A motor shaft is held through a friction disc. This part passes the torque from disc to shaft, while the disc slides on it. Datum: shaft axis, z = 0 at the shaft's shoulder.
- Shaft: 24.98 mm, shoulder 28 mm at z = 0, circlip at z = 22.
- Key: 8 × 7 × 20, round-ended, centred on z = 11, its top 15.5 mm from the axis.
- Disc: resin-bonded, 6 mm thick at its bore, near z = 10 to 17, sliding by 0.3 mm. Its bore will be made to suit this part. Keep the pressure there under 40 MPa.
- Torque: 62 N m at most, either way.
- It turns at 1,500 rpm inside fixed bores, the narrowest 52 mm.
- Dry housing.
- Quantity: 3,000 a year.

The disc's soft bore decides the outside shape. A square of 36 mm, with its corners turned to 48 mm, gives flats that reach 15.9 mm from their middle. With pressure rising evenly toward the corners, 62 N m makes about 31 MPa on 6 mm of disc. A square also needs only milling, where a spline would need its own cutter. The corners pass the narrowest bore with 2 mm to spare.

The hub is C45, turned, milled square, faced to 22 mm to fill the space between shoulder and circlip, then broached and blackened.

The keyway is 15.8 mm from the axis and faces a flat, so 2.2 mm of steel is left over it, the thinnest place. The key pushes with 62 / 0.014 = 4.4 kN. Even if that bridge took it all, it would see about 92 MPa.

CAD program (FreeCAD, mm):

```python
"""Brake hub."""

import FreeCAD as App
import Part
from FreeCAD import Vector

HUB_SEAT_D = 25
HUB_Z = 262
HUB_L = 22
HUB_KEY = (8, 7, 20, 4, HUB_SEAT_D, HUB_Z + HUB_L / 2)
HUB_SQUARE = 36
HUB_D = 48
HUB_KEYWAY = HUB_SEAT_D / 2 + 3.3  # DIN 6885

hub = Part.makeCylinder(HUB_D / 2, HUB_L)
hub = hub.cut(Part.makeCylinder(HUB_SEAT_D / 2, HUB_L))
hub = hub.makeChamfer(0.5, [e for e in hub.Edges if isinstance(e.Curve, Part.Circle)])
square = Part.makeBox(HUB_SQUARE, HUB_SQUARE, HUB_L, Vector(-HUB_SQUARE / 2, -HUB_SQUARE / 2, 0))
hub = hub.common(square)
hub = hub.cut(Part.makeBox(HUB_KEYWAY, HUB_KEY[0], HUB_L, Vector(0, -HUB_KEY[0] / 2, 0)))

result = hub.removeSplitter()
Part.show(result)
```
